Behind the working deck of a laboratory analyzer stands a tower with an overhanging head, and this part is its front, head underside and roof between two flat side plates that are cemented on 91 mm either side of the middle. Measured from the deck's top and the column's front face, the side plates' outline has the head's front 115 mm forward, its underside at 173.5 mm, its roof at 259 mm and the open back 120 mm behind; four cemented blocks, 11 mm deep, fill the space between the column's wall and a steel frame whose face lies 14 mm behind the column's front. The cover slides on from the front over a pump unit 81 mm wide that juts out before the column from 75 mm upward, and a removable box, 87 mm wide inside and reaching 101 mm forward, later hides that opening; 300 a year are needed, flame-retardant and wipeable.

The outline is the same across the whole width, so one band of sheet with three parallel bends makes it, and no mould is needed for 300 a year. I use 3 mm flame-retardant ABS, bent hot with an inside radius of 3 mm. The blocks then fit exactly between the column's wall and the frame: 14 - 3 = 11 mm.

The band is 182 mm wide. Its back and foot stay open, so it can slide on over the frame.

One window, 85 mm wide, runs down the column and forward along the head's underside. It clears the pump unit by 2 mm a side and starts at 73 mm, 2 mm below the unit's lowest point. It ends 100 mm forward, so the box covers all of it. The window is cut in the flat blank, across the line of the inner bend. Paint hides the cemented seams.

CAD program (FreeCAD, mm):

```python
"""Tower cover. The deck's top lies at z = 215 and the column's front face at y = 60; forward is -y, and x = 0 is the middle."""

import FreeCAD as App
import Part
from FreeCAD import Vector

DECK = 215
TOWER_W = 192
TOWER_TOP = 474
TOWER_BACK = 180
SIDE_T = 5
TOWER_WALL = 3
COLUMN_FRONT, HEAD_FRONT, HEAD_UNDER = 60, -55, 388.5
BOX_W = 91
BOX_FRONT = -43
BOX_WINDOW, BOX_SILL = 85, 288  # the pumps pass through here

BAND_W, BOX_WINDOW_Y = TOWER_W - 2 * SIDE_T, BOX_FRONT + (BOX_W - BOX_WINDOW) / 2


def tower_body(inset=0, beyond=0):
    """A solid of column and head, so far inside their outer faces; it may run on beyond the open back, foot and sides."""
    back, foot, roof, below = TOWER_BACK + beyond, DECK - beyond, TOWER_TOP - inset, HEAD_UNDER + inset
    column, head = COLUMN_FRONT + inset, HEAD_FRONT + inset
    side = BAND_W / 2 + beyond
    points = [(column, foot), (back, foot), (back, roof), (head, roof), (head, below), (column, below)]
    outline = Part.makePolygon([Vector(-side, y, z) for y, z in points + points[:1]])
    body = Part.Face(outline).extrude(Vector(2 * side, 0, 0))

    def edges_across(y):
        """The edges along x at the given y."""
        return [e for e in body.Edges if abs(e.CenterOfMass.x) < 0.01 and abs(e.CenterOfMass.y - y) < 0.01]

    body = body.makeFillet(2 * TOWER_WALL - inset, edges_across(head))
    corner = [e for e in edges_across(column) if abs(e.CenterOfMass.z - below) < 0.01]
    return body.makeFillet(TOWER_WALL + inset, corner)


cover = tower_body().cut(tower_body(TOWER_WALL, beyond=1))

# the window runs on into the hollow behind the walls
window = Part.makeBox(
    BOX_WINDOW,
    COLUMN_FRONT + 2 * TOWER_WALL - BOX_WINDOW_Y,
    HEAD_UNDER + 2 * TOWER_WALL - BOX_SILL,
    Vector(-BOX_WINDOW / 2, BOX_WINDOW_Y, BOX_SILL),
)
cover = cover.cut(window).removeSplitter()

result = cover
Part.show(result)
```
